A plate reader's stage has one lengthways carriage, at the left; this part reaches out from it and carries the cross rail from which the plate carrier hangs, 1 mm above a heated plate. With x to the right from the instrument's midplane and y rearward from the cross rail's centreline, the carriage's block takes four M3 screws in a 20 mm square about (−62,0), and the rail M3 screws from below at x = 11, 36, 61, 86 and 111; 6 mm stop pins stand at (−2.7,−10) and (124.7,−10), a NEMA 17 belt motor at (−62,36) with 2 mm of adjustment either way, its idler's M5 stud at (135,36), and a cable post on M3 screws at (−84,±8). The carrier's belt anchor stands 2 mm up into the part's plane and, with its clamp, sweeps x = 10 to 112 and y = 21 to 34. The carrier runs out to x = 99, reaches 207 mm forward and twists the part with 0.6 N m; a sensor slot 9 mm high, from x = −112 to −97 at y = −14, must detect it; 800 a year.

Twist decides the thickness, because it lowers the carrier's nose toward the heated plate. I take 6 mm aluminium 6061. At its weakest, two strips 31 and 11 mm wide, the torsion constant is (42 − 2 × 0.63 × 6) × 6³ / 3 = 2,480 mm⁴; the deduction is for the strips' ends, as they are not thin. Over the 150 mm from the block, 0.6 N m turns it 0.0014 rad, or 0.29 mm at the nose, without counting the steel rail's help. That fits in the 1 mm gap.

A flat plate can be laser-cut, then drilled, tapped and reamed in a jig. The M3 threads get two diameters. The motor has slots instead of round holes, so that it slides to tension the belt.

A 130 × 22 mm window lets the belt anchor and its clamp pass, with 1 mm to spare at the back and 4 mm at the right, and takes about 46 g off the moving stage. The tab at the left front reaches 8 mm into the sensor's slot, so no separate flag is needed.

The part in build123d (millimetres):

```python
"""Beam."""

from build123d import *

PLATE_T = 6
HEAD_X, FILTER_Y, MONO_Y = 61, -105, -55  # the two optical axes
PARK_Y = (FILTER_Y + MONO_Y) / 2  # middle of the nest as drawn
SCAN_X = 38
RAIL_H = 13
RAIL_PITCH = 25
CARRIAGE_L = 45.4
CARRIAGE_HOLES = 20
Y_RAIL_X = -62
X_RAIL_L = 125
CARRIER_Z = 131
CARRIER_T = 7
TAIL = 137
BEAM_Y, BEAM_Z = PARK_Y + TAIL, CARRIER_Z + CARRIER_T + RAIL_H
STOP_REACH, STOP_ASIDE = CARRIAGE_L / 2 + 3, 10
X_STOPS = [(HEAD_X + s * (SCAN_X + STOP_REACH), -STOP_ASIDE) for s in (-1, 1)]
BELT_R = 6.75
Y_BELT_X = -96
X_BELT_Y, X_MOTOR_X, X_IDLER_X = 36, -62, 135
TAKE_UP = 2
POST_X = -84
POST_PITCH = 16
PRESS = 0.03
CLEAR = {2.5: 2.9, 3: 3.4, 4: 4.5, 5: 5.5}
DOWN = (Align.CENTER, Align.CENTER, Align.MAX)
FACING = {"+z": (0, 0, 0), "-z": (180, 0, 0), "+x": (0, 90, 0), "-x": (0, -90, 0), "+y": (-90, 0, 0), "-y": (90, 0, 0)}
CUT = Mode.SUBTRACT


def facing(way, level, points, frame=Location()):
    """Places on the face that looks that way at that level; points are its other two coordinates."""
    k = "xyz".index(way[1])
    return [frame * Location((*p[:k], level, *p[k:]), FACING[way]) for p in points]


def square(pitch, x=0, y=0):
    return [(x + a * pitch / 2, y + b * pitch / 2) for a in (-1, 1) for b in (-1, 1)]


def rail_holes(length):
    return [RAIL_PITCH * (k + 0.5) - length / 2 for k in range(length // RAIL_PITCH)]


def holes(places, d, depth):
    with Locations(*places):
        Cylinder(d / 2, depth, align=DOWN, mode=CUT)


def motor_slots():
    """For a NEMA 17 motor that slides along its belt."""
    with BuildPart() as slots:
        with BuildSketch():
            SlotCenterToCenter(2 * TAKE_UP, 22.4)
            with Locations(*square(31)):
                SlotCenterToCenter(2 * TAKE_UP, 4.4)
        extrude(amount=PLATE_T)
    return slots.part


BEAM = Pos(0, BEAM_Y, BEAM_Z)
X_DRIVE = BEAM * Location((X_MOTOR_X, X_BELT_Y, PLATE_T), (180, 0, 0))

left, right, back = Y_BELT_X + BELT_R, X_IDLER_X + 10, X_BELT_Y + 22
with BuildPart() as beam:
    with BuildSketch() as outline:  # the tab on the left is the flag for Y home
        Polygon((left - 16, -18), (right, -18), (right, X_BELT_Y + 10), (-25, X_BELT_Y + 10), (-37, back), (left, back), (left, -6), (left - 16, -6), align=None)
        fillet(outline.vertices(), 3)
        with Locations((HEAD_X - 10, 24)):
            RectangleRounded(130, 22, 6, mode=CUT)
    extrude(amount=PLATE_T)
    for points, d in (([(HEAD_X + s, 0) for s in rail_holes(X_RAIL_L)], 3), (X_STOPS, 6 - PRESS), (square(CARRIAGE_HOLES, Y_RAIL_X), CLEAR[3]),
                      ([(X_IDLER_X, X_BELT_Y)], 5), ([(POST_X, s * POST_PITCH / 2) for s in (-1, 1)], 3)):
        holes(facing("+z", PLATE_T, points), d, PLATE_T)
    add(BEAM.inverse() * X_DRIVE * motor_slots(), mode=CUT)

result = beam.part
```
